Between a running robot's trunk and head stands a 32 mm post with a 54 mm flange at its foot, and this cover gives it the look of a neck and hides the joints at both ends. Heights being from the trunk cover's top rim, it starts inside that rim's opening, about 115 mm long and 119 mm wide, whose front edge dips by 21 mm, and rises through an 80 mm hole under the head, centred 2 mm ahead of the post's axis; the post has M3 threads facing backward at 37 and 77 mm. It goes on from above before the head is fitted, bears no load but its own shaking, and is needed 100 times a year.

The cowl is an open sleeve with a 2 mm wall, wide enough throughout to drop over the post. It starts 21 mm below the trunk's rim, so no gap shows from above at the back and sides. In front the trunk's surface lies only about 50 mm ahead of the post's axis at the foot's height, and a foot flared to 52 mm would stand about 2 mm proud of it over some 45 mm. So the cowl's front drops straight to its foot, 44 mm ahead of the axis. The trunk cover's designer is asked to carry the front edge of the opening up by 11 mm, to 10 mm below the rim, and to cut it 0.6 mm clear of the cowl; it then laps the foot by about 11 mm. Left 21 mm down, that edge would lap nothing. It draws in to 76 x 70 mm at mid-height, passes the head's opening, and flares again inside the head.

Two screws from behind hold it. The rear wall stands well off the post, so bosses of 10 mm run in from the wall to the post's surface, about 30 mm long at the lower screw and 20 mm at the upper. The screws clamp these against the post and do not pull the thin wall in. Their heads are sunk in the bosses, out of sight from the front and sides.

A waisted form that is wider at both ends would need a split mould with a core drawn out at each end, and the bosses, one above the other, trap the space between them, so the core would have to collapse as well. Powder printing in PA12 needs neither. The piece is smoothed and painted black, with a fine groove round it.

CAD program (build123d, mm):

```python
"""Neck cowl. The post's axis is z, x points forward, and the trunk cover's top rim lies at z = 453."""

import math
from bisect import bisect
from dataclasses import dataclass
from itertools import accumulate
from build123d import *

# The front drops straight to the foot, so that the trunk's front edge can lap it
NECK = [(432, -74, 44, -66, 66, 2.2), (456, -68, 44, -58, 58, 2.2), (480, -52, 38, -43, 43, 2.1), (510, -42, 34, -35, 35, 2), (545, -36, 40, -36, 36, 2), (566, -38, 46, -40, 40, 2)]
X = Vector(1, 0, 0)
Y = Vector(0, 1, 0)


def section(z, x0, x1, y0, y1, n):
    """A closed superellipse at height z."""
    power = lambda v: math.copysign(abs(v) ** (2 / n), v)
    turns = [math.pi + 0.1 + k * math.pi / 360 for k in range(721)]
    fine = [((x0 + x1 + (x1 - x0) * power(math.cos(t))) / 2, (y0 + y1 + (y1 - y0) * power(math.sin(t))) / 2, z) for t in turns]
    run = [0, *accumulate(math.dist(a, b) for a, b in zip(fine, fine[1:]))]
    spots = [(bisect(run, s := run[-1] * k / 28) - 1, s) for k in range(28)]
    points = [Vector(fine[i]) + (Vector(fine[i + 1]) - Vector(fine[i])) * ((s - run[i]) / (run[i + 1] - run[i])) for i, s in spots]
    return Wire([Edge.make_spline(points, periodic=True, parameters=list(range(29)))])


def even(rows, count):
    """Rows at even steps, on curves that pass through the given ones and never overshoot them."""
    steps = [math.hypot(b[0] - a[0], max(abs(v - u) for u, v in zip(a[1:5], b[1:5]))) for a, b in zip(rows, rows[1:])]
    rates = [[(v - u) / h for u, v in zip(a, b)] for a, b, h in zip(rows, rows[1:], steps)]
    slopes = [rates[0], *([2 * p * q / (p + q) if p * q > 0 else 0 for p, q in zip(a, b)] for a, b in zip(rates, rates[1:])), rates[-1]]
    out = []
    for i in range(count):
        s, k = i * sum(steps) / (count - 1), 0
        while k < len(steps) - 1 and s > steps[k]:
            s, k = s - steps[k], k + 1
        t, h = s / steps[k], steps[k]
        out.append([(1 + 2 * t) * (1 - t) ** 2 * a + t * (1 - t) ** 2 * h * p + t * t * (3 - 2 * t) * b + t * t * (t - 1) * h * q
                    for a, b, p, q in zip(rows[k], rows[k + 1], slopes[k], slopes[k + 1])])
    return out


def inset(rows, wall, shut):
    """The rows of the room behind a wall. It stops short of an end that is shut, and runs out past one that is open."""
    fine, out = even(rows, 400), []
    low, high = rows[0][0] + 1.3 * wall * shut[0], rows[-1][0] - 1.3 * wall * shut[1]
    for r in fine:
        if low - 1e-6 <= r[0] <= high + 1e-6:
            near = [(q, math.sqrt(wall ** 2 - (q[0] - r[0]) ** 2)) for q in fine if abs(q[0] - r[0]) < wall]
            out.append([r[0], *(max(q[i] + w for q, w in near) if i % 2 else min(q[i] - w for q, w in near) for i in range(1, 5)), r[5]])
    out[0][0] -= 0.2 * (not shut[0])
    out[-1][0] += 0.2 * (not shut[1])
    return out


def body(rows, wall=0, shut=(True, True), at=Plane.XY):
    """A smooth solid through the rows; with a wall, the room inside it."""
    return Solid.make_loft([at * section(*r) for r in even(inset(rows, wall, shut) if wall else rows, 2 * len(rows) + 6)])


def turned(profile, at=Location()):
    """A ring revolved from (diameter, z) corners; a third number chamfers that corner."""
    with BuildPart() as ring:
        with BuildSketch(Plane.XZ):
            Polygon(*[(d / 2, z) for d, z in chamfered(profile)], align=None)
        revolve(axis=Axis.Z)
    return ring.part.moved(at)


def chamfered(profile):
    out = []
    for k, (d, z, *size) in enumerate(profile):
        for other in (profile[k - 1], profile[(k + 1) % len(profile)]) if size else ():
            share = size[0] / math.hypot((other[0] - d) / 2, other[1] - z)
            out.append((d + (other[0] - d) * share, z + (other[1] - z) * share))
        out += [] if size else [(d, z)]
    return out


def axis_at(origin, way, x_dir=None):
    """A place whose z points along way."""
    return Plane(origin, x_dir or (Y if abs(Vector(way).X) > 0.9 else X), way).location


PITCH = {2.5: 0.45, 3: 0.5, 4: 0.7, 5: 0.8, 6: 1, 8: 1.25}  # ISO 261 coarse
CLEARANCE = {2.5: 2.7, 2.9: 3.2, 3: 3.2, 4: 4.3, 5: 5.3, 6: 6.4, 8: 8.4}  # ISO 273 fine
HEAD_D = {2.5: 4.5, 2.9: 5.6, 3: 5.5, 4: 7, 5: 8.5, 6: 10, 8: 13}  # ISO 4762


@dataclass(frozen=True)
class Screws:
    """A set of like screws. Each place is the face under the head, z toward the head; grip is what the shank passes before its thread bites."""
    d: float
    length: float
    grip: float
    places: tuple

    @property
    def name(self):
        return f"Screw M{self.d:g}x{self.length:g}" if self.d in PITCH else f"Tapping screw {self.d:g}x{self.length:g}"


def screws(d, length, grip, way, points):
    """Screws driven from the side way, which enter their threads at the points."""
    return Screws(d, length, grip, tuple(axis_at(Vector(p) + way * grip, way) for p in points))


def recess(profile, *places):
    cutter = turned(profile)
    add([cutter.moved(at) for at in places], mode=Mode.SUBTRACT)


def clear(s, sink=0, play=0):
    """Clearance holes for the screws, counterbored by sink above the face under the head."""
    d, head = CLEARANCE[s.d] + play, HEAD_D[s.d] + 0.5 + 2 * play
    recess([(0, -s.grip - 0.5), (d, -s.grip - 0.5), (d, 0), *([(head, 0), (head, sink)] if sink else []), (0, sink)], *s.places)


def seam(rows, z, width=0.8, depth=0.6):
    """A fine groove round a sculpted cover."""
    add(Solid.make_box(400, 400, width, Plane((-200, -200, z))).cut(body(rows, depth)), mode=Mode.SUBTRACT)


def hollow(room, *sets, reach=60, d=10):
    """Takes the room out of a cover, leaving a boss from the wall to the frame round each screw."""
    bosses = [Solid.make_cylinder(d / 2, s.grip + reach, Plane(at * Pos(0, 0, -s.grip))) for s in sets for at in s.places]
    add(room.cut(*bosses) if bosses else room, mode=Mode.SUBTRACT)
    for s in sets:
        clear(s, reach, play=0.3)


WALL = 2
COWL_SCREWS = screws(3, 8, 3.5, -X, [(-16, 0, z) for z in (490, 530)])
NECK_SEAM_Z = 508

with BuildPart() as cowl:
    add(body(NECK))
    hollow(body(NECK, WALL, (False, False)), COWL_SCREWS, reach=45)
    seam(NECK, NECK_SEAM_Z)

result = cowl.part
```
